Measured from its centre, x forward and y left, the deck of a small indoor tracked robot joins two side frames by M3 bolts at x = -76.7 and 86.5, y = ±24.6, hangs a cell holder from M2 screws at x = 11.9 and 68.3 on the centreline, and takes a sensor head with an 8 mm neck at x = 86.3 and four 3 mm holes 8.5 mm from it. It also carries and connects the electronics: shield sockets at 2.54 mm pitch in rows at y = -23.2 and 25.06, two radio modules with 2 mm pin pitch and rows 22 mm apart, wire terminals at 5 mm pitch, a barrel socket at the rear, and a field for pupils' own circuits. The tracks leave 75 mm between them, equipment weighs 1.5 N and the cell pack 1.1 N, and 2,000 are needed a year.

One piece has to be both structure and wiring, so it is a 1.6 mm FR4 circuit board, 195 × 57 mm. That leaves 9 mm to the track on each side.

The bolts are 163 mm apart. With all 2.6 N at mid-span the moment is 106 N mm. The weakest section between the bolts runs through the pupils' field, where 20 holes of 1 mm leave 37 mm of width: 106 / (37 × 1.6² / 6) = 7 MPa, which is little for FR4.

Hole sizes follow the leads: 1 mm for the 2.54 mm sockets and the field of 10 × 20, 0.8 mm for the radio sockets and 1.3 mm for the terminals. The barrel socket's flat tabs get 3 × 1 mm slots. M3 bolts pass 3.2 mm holes, with 2.3 mm of board left to the long edge. The front corners are rounded to 10 mm and the rear ones to 1 mm.

The model, in FreeCAD:

```python
"""Deck board."""

import FreeCAD as App
import Part
from FreeCAD import Vector

RIGHT, LEFT = -1, 1
SIDES = (RIGHT, LEFT)
BOARD_L = 195
BOARD_W = 57
BOARD_T = 1.6
NOSE_R, TAIL_R = 10, 1
GRID = 2.54
BOLT_REAR_X, BOLT_FRONT_X, BOLT_Y, BOLT_HOLE = -76.7, 86.5, 24.6, 3.2
MOUNT_X, MOUNT_D, MOUNT_R, MOUNT_HOLE = 86.3, 8.5, 8.5, 3  # accessory mount in the nose
SLOT_X, SLOT_Y, SLOT_L, SLOT_W = 94.8, 9.2, 12.6, 3
SPARE_X, SPARE_Y, SPARE_HOLE = 70.2, 25, 3.5
PILOT_AT, PILOT_HOLE = (77.6, -16.8), 1.5
PROTO_AT, PROTO_COUNT, PIN_HOLE = (53.2, 0.7), (10, 20), 1
BREAKOUT_X, BREAKOUT_YS, RADIO_PINS = 26.8, (-22.3, -7, 8.4, 23.7), 10
SHIELD_Y, SHIELD_SPAN, SHIELD_END = -23.2, 48.26, -17.1  # Arduino shield pattern
SHIELD_STEP, SHIELD_GAP = 4.06, 5.08
ANALOG_AT = (SHIELD_END - 2.5 * GRID, SHIELD_Y)
POWER_AT = (SHIELD_END - 8.5 * GRID - SHIELD_GAP, SHIELD_Y)
DIGITAL_LOW_AT = (SHIELD_END - 3.5 * GRID, SHIELD_Y + SHIELD_SPAN)
DIGITAL_HIGH_AT = (SHIELD_END - 10.5 * GRID - SHIELD_STEP, SHIELD_Y + SHIELD_SPAN)
WIRELESS_AT = (-10.3, -0.5)
RADIO_X, RADIO_YS, RADIO_SPAN, RADIO_PITCH = 26.7, (-14.7, 15.6), 22, 2  # XBee module pattern
RADIO_ATS = [(RADIO_X, y + s * RADIO_SPAN / 2) for y in RADIO_YS for s in SIDES]
RADIO_HOLE = 0.8
TERMINAL_X, TERMINAL_Y, TERMINAL_PITCH, TERMINAL_HOLE = -2.5, 24.5, 5, 1.3
JACK_AT = (-86, -7.3)
JACK_PINS = [(-0.6, 0, 90), (-6.6, 0, 90), (-3.6, -4.7, 0)]  # DC-005 pattern: centre pin, sleeve and switch, and the way each tab lies
JACK_SLOT = (3, 1)
SWITCH_AT = (-87.8, -20.7)
SWITCH_PITCH = 3
JUMPER_X = -93.5
JUMPER_Y = 22.7
BATTERY_AT = (-92.2, -15.6)
BATTERY_PITCH = 2
ICSP_AT = (SHIELD_END + 1.4, SHIELD_Y + 10 * GRID)  # Arduino shield pattern
ENCODER_X, ENCODER_Y = -12.7, 22
LIGHT_AT, LIGHT_PITCH = (-29, -16.5), 3.4
USB_AT, USB_PEGS, USB_HOLE = (-92.4, 7.2), 4.4, 1
HOLDER_X = 40.1
HOLDER_SCREW = 28.2
HOLDER_HOLE = 2.2


def row(at, count, pitch=GRID, along_y=False):
    """The places of a row of pins about its middle."""
    steps = [(k - (count - 1) / 2) * pitch for k in range(count)]
    return [(at[0], at[1] + s) if along_y else (at[0] + s, at[1]) for s in steps]


def lead_holes():
    """Plated holes by their drill size."""
    columns, rows = PROTO_COUNT
    pins = [p for at in row(PROTO_AT, rows, along_y=True) for p in row(at, columns)]
    pins += [p for y in BREAKOUT_YS for p in row((BREAKOUT_X, y), RADIO_PINS)]
    pins += [p for at in (POWER_AT, DIGITAL_LOW_AT, DIGITAL_HIGH_AT) for p in row(at, 8)] + row(ANALOG_AT, 6)
    pins += row(WIRELESS_AT, 7, along_y=True) + row(SWITCH_AT, 3, SWITCH_PITCH, True)
    pins += [p for at in row(ICSP_AT, 2) for p in row(at, 3, along_y=True)]
    pins += [p for s in SIDES for at in ((JUMPER_X, s * JUMPER_Y), (ENCODER_X, s * ENCODER_Y)) for p in row(at, 3, along_y=True)]
    return {PIN_HOLE: pins,
            RADIO_HOLE: [p for at in RADIO_ATS for p in row(at, RADIO_PINS, RADIO_PITCH)] + row(BATTERY_AT, 2, BATTERY_PITCH, True) + row(LIGHT_AT, 2, LIGHT_PITCH),
            TERMINAL_HOLE: [p for s in SIDES for p in row((TERMINAL_X, s * TERMINAL_Y), 2, TERMINAL_PITCH)]}


def flat_placement(x, y, turn=0):
    return App.Placement(Vector(x, y, 0), App.Rotation(Vector(0, 0, 1), turn))


def jack_tabs():
    return [flat_placement(x, y, turn) for x, y, turn in JACK_PINS]


def fixing_holes():
    """Bare holes as (diameter, x, y)."""
    holes = [(BOLT_HOLE, x, s * BOLT_Y) for x in (BOLT_REAR_X, BOLT_FRONT_X) for s in SIDES]
    holes += [(HOLDER_HOLE, HOLDER_X + s * HOLDER_SCREW, 0) for s in SIDES] + [(SPARE_HOLE, SPARE_X, s * SPARE_Y) for s in SIDES]
    holes += [(MOUNT_HOLE, MOUNT_X + MOUNT_R * i, MOUNT_R * j) for i, j in ((1, 0), (0, 1), (-1, 0), (0, -1))]
    return holes + [(MOUNT_D, MOUNT_X, 0), (PILOT_HOLE, *PILOT_AT)]


def drill(d, x, y):
    return Part.makeCylinder(d / 2, BOARD_T, Vector(x, y, 0))


def slot(length, width, placement):
    """A round-ended slot through the board, by its overall length."""
    r = width / 2
    c = length / 2 - r
    outline = Part.Wire([
        Part.LineSegment(Vector(-c, -r, 0), Vector(c, -r, 0)).toShape(),
        Part.Arc(Vector(c, -r, 0), Vector(c + r, 0, 0), Vector(c, r, 0)).toShape(),
        Part.LineSegment(Vector(c, r, 0), Vector(-c, r, 0)).toShape(),
        Part.Arc(Vector(-c, r, 0), Vector(-c - r, 0, 0), Vector(-c, -r, 0)).toShape(),
    ])
    solid = Part.Face(outline).extrude(Vector(0, 0, BOARD_T))
    solid.Placement = placement
    return solid


def corner_edges(shape, side):
    """The upright edges at the nose (1) or the tail (-1)."""
    return [e for e in shape.Edges if e.BoundBox.ZLength > BOARD_T / 2 and side * e.CenterOfMass.x > 0]


board = Part.makeBox(BOARD_L, BOARD_W, BOARD_T, Vector(-BOARD_L / 2, -BOARD_W / 2, 0))
board = board.makeFillet(NOSE_R, corner_edges(board, 1))
board = board.makeFillet(TAIL_R, corner_edges(board, -1))

cuts = [slot(SLOT_L, SLOT_W, flat_placement(SLOT_X, s * SLOT_Y, 90)) for s in SIDES]
cuts += [drill(d, x, y) for d, x, y in fixing_holes()]
cuts += [slot(*JACK_SLOT, flat_placement(*JACK_AT) * tab) for tab in jack_tabs()]
cuts += [drill(USB_HOLE, x, y) for x, y in row(USB_AT, 2, USB_PEGS, True)]
cuts += [drill(d, x, y) for d, places in lead_holes().items() for x, y in places]

result = board.cut(Part.makeCompound(cuts))
Part.show(result)
```
